Dust and splashed water must not enter a robot joint where its plastic cap meets the cast housing (IP54). Taking the housing's flat rim as zero, the rim is solid from 111 to 117 mm diameter; the cap's spigot, 115 mm outside and 112.6 mm inside, ends 1.5 mm above it, and the cap's full 117 mm shoulder lies at 4 mm. Stops in the cap fix these heights, the seal may stand at most 1 mm proud of the 117 mm outline, it should stay on the cap when that is taken off, and 1,500 are needed a year.

Two jobs settle the section: a foot that is squeezed, and a band that grips the cap. Silicone suits both, since it stays elastic near a warm joint.

The foot is 1.9 mm high for a 1.5 mm gap. The spigot's end presses it by 0.4 mm, or 21%, and the cap's stops prevent more. Its bore is moulded at 112.6 mm, like the spigot's, but the stretched band above draws the foot outward with it, to a bore of about 113.7 mm. As drawn, the foot therefore lies under only the outer 0.6 mm of the 1.2 mm wide end face: it is still pressed all round, but on half the width. Before the mould is cut, the foot's bore should come down to 111.5 mm, which stretches to 112.6 mm and lies under the whole face.

Above it the band has a bore of 113.85 mm. Stretched 1% onto the 115 mm spigot, it holds without glue and comes away with the cap. Stretching also pushes its outside about 0.6 mm beyond the outline, within the allowance. The band is 4 mm high overall and fills the gap up to the cap's shoulder.

The bore only steps wider toward one end, so a simple two-part press mould releases it.

The model, in FreeCAD:

```python
"""Large cap ring."""

import FreeCAD as App
import Part
from FreeCAD import Vector

CAP_WALL = 2.2
RING_BAND, RING_FOOT, RING_SQUEEZE, RING_FIT = 1, 1.5, 0.4, 0.99


class Size:
    """Sizes of one robot joint, with heights from its turning seam. The ring itself is drawn from z = 0 on the housing's rim, foot down."""

    def __init__(self, d, ring_h):
        self.d = d
        self.ring_h = ring_h


LARGE = Size(d=117, ring_h=4)


def cap_ring(s):
    """The band is stretched 1% onto the cap's spigot, whose end squeezes the foot by 21% against the housing's rim"""
    r, foot = s.d / 2, RING_FOOT + RING_SQUEEZE
    bore = RING_FIT * (r - RING_BAND)
    ring = Part.makeCylinder(r, s.ring_h)
    ring = ring.cut(Part.makeCylinder(r - CAP_WALL, s.ring_h))
    return ring.cut(Part.makeCylinder(bore, s.ring_h - foot, Vector(0, 0, foot)))


s = LARGE

result = cap_ring(s)
Part.show(result)
```
